A monitor turns from landscape to portrait on this shaft, 90 degrees each way. Distances run forward from the front face of a steel bracket, 2 mm thick, which carries the shaft in an 8.2 mm hole with two flats 6.7 mm apart.

In front of the bracket lie, in order: a 1 mm washer, the turning plate (3 mm, round hole of 12.2 mm), another 1 mm washer and a disc spring of 25 x 12.2 x 0.7 mm. Both washers have 12.2 mm holes with flats 6.7 mm apart and must stand still. The spring has to sit at a height of 1 mm, where it presses with 580 N. The monitor's back is 9 mm in front of the bracket. Behind the bracket goes an M6 lock nut, 7 mm high; in line with the shaft, other parts begin 15 mm behind the bracket's front face, but just below it a pin and two spring legs come as near as 9.5 mm when the monitor tilts.

The shaft carries 56 N of monitor and resists 1.8 N m of friction. Nothing should need setting at assembly or work loose in use. 100,000 a year.

If the nut itself pressed the spring, someone would have to set it. So the shaft gets a shoulder that the nut pulls hard against the bracket. The shoulder is 1 + 3 + 1 + 1 = 6 mm long, and that length alone holds the spring at 1 mm.

The shoulder is 12 mm across with flats 6.5 mm apart, which hold both washers still, while the plate's round hole turns on what is left of the round. An 8 mm step with the same flats goes 1 mm into the bracket's hole. Friction from the turning plate ends there and never reaches the nut.

The head is 20 mm across to cover the spring's inner edge. It is 2.5 mm thick and ends 0.5 mm short of the monitor.

I have it cold headed in C10C steel, with a rolled M6 thread and zinc plating. It is 16 mm long under the head, so its tip is 10 mm behind the bracket's front face. The nut ends at 2 + 7 = 9 mm, short of the pin and the spring legs. The tip reaches past their 9.5 mm but stays above them, 0.9 mm clear of the legs at full tilt.

The model, in OpenSCAD:

```openscad
// Pivot shaft. z = 0 is the underside of the head, 6 mm in front of the bracket's front face, and z points forward.

$fn = 96;
eps = 0.01;

WASHER_T = 1;
SHAFT_D = 6;
PIVOT_D = 12;
PIVOT_FLATS = 6.5;
PIVOT_KEY = [8, 1];
PIVOT_L = 16;
PIVOT_HEAD = [20, 2.5];
PIVOT_DISC = [25, 12.2, 0.7, 1];  // pressed 0.6 to 580 N; 0.1 of wear takes off 6%
MOUNT_T = 3;
PIVOT_SHOULDER = 2 * WASHER_T + MOUNT_T + PIVOT_DISC[3];

HEAD_FILLET = 0.5;
ROD_CHAMFER = 0.5;

// A round with the pivot shaft's two flats.
module flatted(d, length) {
    translate([0, 0, -length])
        linear_extrude(length + eps)
            intersection() {
                circle(d = d);
                square([PIVOT_FLATS, 2 * d], center = true);
            }
}

module head() {
    r = PIVOT_HEAD[0] / 2 - HEAD_FILLET;
    rotate_extrude()
        hull() {
            square([r, PIVOT_HEAD[1]]);
            for (z = [HEAD_FILLET, PIVOT_HEAD[1] - HEAD_FILLET])
                translate([r, z])
                    circle(r = HEAD_FILLET);
        }
}

// M6
module rod() {
    r = (SHAFT_D - 0.02) / 2;
    rotate_extrude()
        polygon([
            [0, -PIVOT_L],
            [r - ROD_CHAMFER, -PIVOT_L],
            [r, -PIVOT_L + ROD_CHAMFER],
            [r, eps],
            [0, eps]
        ]);
}

module shaft() {
    union() {
        head();
        flatted(PIVOT_D, PIVOT_SHOULDER);
        flatted(PIVOT_KEY[0], PIVOT_SHOULDER + PIVOT_KEY[1]);
        rod();
    }
}

shaft();
```
